- Two saddles carry a CO2 bottle between the two bulkheads of a combat robot, and also tie those plates together.
- Datum: the bottle's axis, which lies lengthwise midway between the plates.
- Bottle: 60 mm diameter, wrapped where it sits in a 2 mm rubber band that should be squeezed by about a fifth. Separate caps hold it from above.
- It must lift straight up for refilling.
- Plates: inner faces 72 mm apart, 8 mm thick. M5 countersunk screws come from outside, 32 and 46 mm below the axis.
- Below, the nearest parts reach up to 65 mm under the axis.
- Load: bottle and regulator weigh 0.9 kg and see ten times gravity, so about 90 N, plus whatever twists the plates.
- Two a year.

The weight of the bottle is nothing; holding the plates square is the real task. So each saddle is a solid block, milled from 12 mm aluminium, exactly 72 mm long and 42 mm high. Two screws at each end, 14 mm apart in height, resist twisting as one screw could not. Their M5 threads are 12 mm deep in the ends.

The hollow has a radius of 31.6 mm. Bottle and band measure 32, so the rubber is squeezed by 0.4 mm of its 2.

The block stops 10 mm below the bottle's axis. The hollow therefore only widens upward, and the bottle lifts out. At the top the horns are still 6 mm thick, and under the bottle there are 20 mm of solid metal for the screws.

The model, in build123d:

```python
"""Bottle saddle. x runs across, from plate to plate, y up and z along the bottle, whose axis lies at x = 0, y = 44."""

from math import radians, tan
from build123d import *

ROD_THREAD_D = 12
ROD_PITCH = 1.25
BULKHEAD_Y = 36
EDGE_THREAD = 12
BOTTLE_Z = 44
BOTTLE_D = 60
BAND_T = 2
SADDLE_T = 12
SADDLE_Z = (-8, 34)
SADDLE_SCREW_Z = (-2, 12)
CLAMP_R = BOTTLE_D / 2 + BAND_T - 0.4  # the rubber band is squeezed by a fifth
THREAD_PITCH = {3: 0.5, 4: 0.7, 5: 0.8, 6: 1, 8: 1.25, 10: 1.5, ROD_THREAD_D: ROD_PITCH}
SIDES = (-1, 1)
ON_BASE = (Align.CENTER, Align.CENTER, Align.MIN)


def drill(d, mouths, way, depth, point=False):
    """Holes from each mouth along a direction; a blind one ends in the drill's point."""
    for mouth in mouths:
        plane = Plane(mouth, z_dir=way)
        with Locations(plane):
            Cylinder(d / 2, depth, align=ON_BASE, mode=Mode.SUBTRACT)
        if point:
            with Locations(plane.offset(depth)):
                Cone(d / 2, 0, d / 2 / tan(radians(70)), align=ON_BASE, mode=Mode.SUBTRACT)


def tap(d, mouths, way, depth):
    """Blind threads, drilled three pitches deeper."""
    pitch = THREAD_PITCH[d]
    drill(d - pitch, mouths, way, depth + 3 * pitch, point=True)
    drill(d, mouths, way, depth)


def holes(d, points):
    with Locations(*points):
        Circle(d / 2, mode=Mode.SUBTRACT)


low, high = SADDLE_Z
with BuildPart() as saddle:
    with BuildSketch():
        with Locations((0, (low + high) / 2)):
            Rectangle(2 * BULKHEAD_Y, high - low)
        holes(2 * CLAMP_R, [(0, BOTTLE_Z)])
    extrude(amount=SADDLE_T / 2, both=True)
    for side in SIDES:
        tap(5, [(side * BULKHEAD_Y, z, 0) for z in SADDLE_SCREW_Z], (-side, 0, 0), EDGE_THREAD)

result = saddle.part
```
